- Pulled by hand to switch a bath tap to the shower; a light spring draws it back.
- Datum: the shoulder where the valve rod's 3.95 mm shank ends. Outward from it the rod has an M3 thread, ending at 5.5 mm.
- Behind the datum, the tap's end piece has a flat nose, 37 mm across, at 0.5 mm. A 12 mm guide bore runs in from it to 11.5 mm.
- The tap's body is 45 mm across, and the knob continues its line.
- Travel: 5 mm outward.
- 100 N downward on the knob must not bend the thin rod.
- It must not unscrew in use.
- In view, handled wet. Make 4,000 a year.

A 4 mm rod can't take a knock of 100 N, so the knob brings its own guide: a boss 11.9 mm across and 11 mm long that slides in the 12 mm bore. With the knob pulled out, 5.5 mm of the boss is still inside.

The knob is a 45 mm disc, 10 mm thick, turned from brass CW617N and chromed. Its weight hangs on the guide and adds drag against the light spring. A ring-shaped hollow, 7.5 mm deep, is therefore milled in the back and takes off about 50 g of 140 g. It is 35 mm across, so the 37 mm nose covers it at rest.

The M3 thread is tapped 6.3 mm deep for the rod's 5.5 mm. An M3 set screw in the boss, 2.5 mm behind the disc, locks the rod. It is hidden in the guide bore at rest, and a key reaches it with the knob pulled out.

The part in CadQuery (millimetres):

```python
"""Diverter knob."""

from math import radians, tan
import cadquery as cq

EDGE = 0.3
PLAY = 0.1
POINT = tan(radians(31))
BODY_D = 45
KNOB_L = 10
BOSS_D, BOSS_L = 12, 11  # the knob's boss slides in the tap's end piece and takes knocks
KNOB_THREAD, KNOB_PITCH, KNOB_TAPPED, KNOB_DRILLED = 3, 0.5, 6.3, 7.5  # M3
KNOB_LOCK_AT = 2.5
KNOB_HOLLOW_R, KNOB_HOLLOW_W, KNOB_HOLLOW = 12.5, 10, 7.5  # lightens the knob, which hangs on its guide
ROD_D = 4
KNOB_LOCK_AXIS = cq.Plane((0, 0, -KNOB_LOCK_AT), (1, 0, 0), (0, -1, 0))


def bore(d, depth, on="XY"):
    """A round tool from a plane, along its normal."""
    return cq.Workplane(on).circle(d / 2).extrude(depth)


def drill(d, depth):
    """A hole that ends in the drill's point."""
    return (
        cq.Workplane("XZ")
        .polyline([(0, 0), (d / 2, 0), (d / 2, depth), (0, depth + POINT * d / 2)])
        .close()
        .revolve(360, (0, 0), (0, 1))
    )


boss = (
    cq.Workplane("XY")
    .circle((BOSS_D - PLAY) / 2)
    .extrude(-BOSS_L)
    .faces("<Z")
    .edges()
    .chamfer(EDGE)
)

hollow = (
    cq.Workplane("XY")
    .circle(KNOB_HOLLOW_R + KNOB_HOLLOW_W / 2)
    .circle(KNOB_HOLLOW_R - KNOB_HOLLOW_W / 2)
    .extrude(KNOB_HOLLOW)
)

knob = (
    cq.Workplane("XY")
    .circle(BODY_D / 2)
    .extrude(KNOB_L)
    .edges("%CIRCLE")
    .chamfer(EDGE)
    .union(boss)
    .cut(bore(ROD_D, -BOSS_L))
    .cut(bore(KNOB_THREAD, KNOB_TAPPED))
    .cut(drill(KNOB_THREAD - KNOB_PITCH, KNOB_DRILLED))
    .cut(bore(KNOB_THREAD, BOSS_D, KNOB_LOCK_AXIS))
    .cut(hollow)
)

result = knob
```
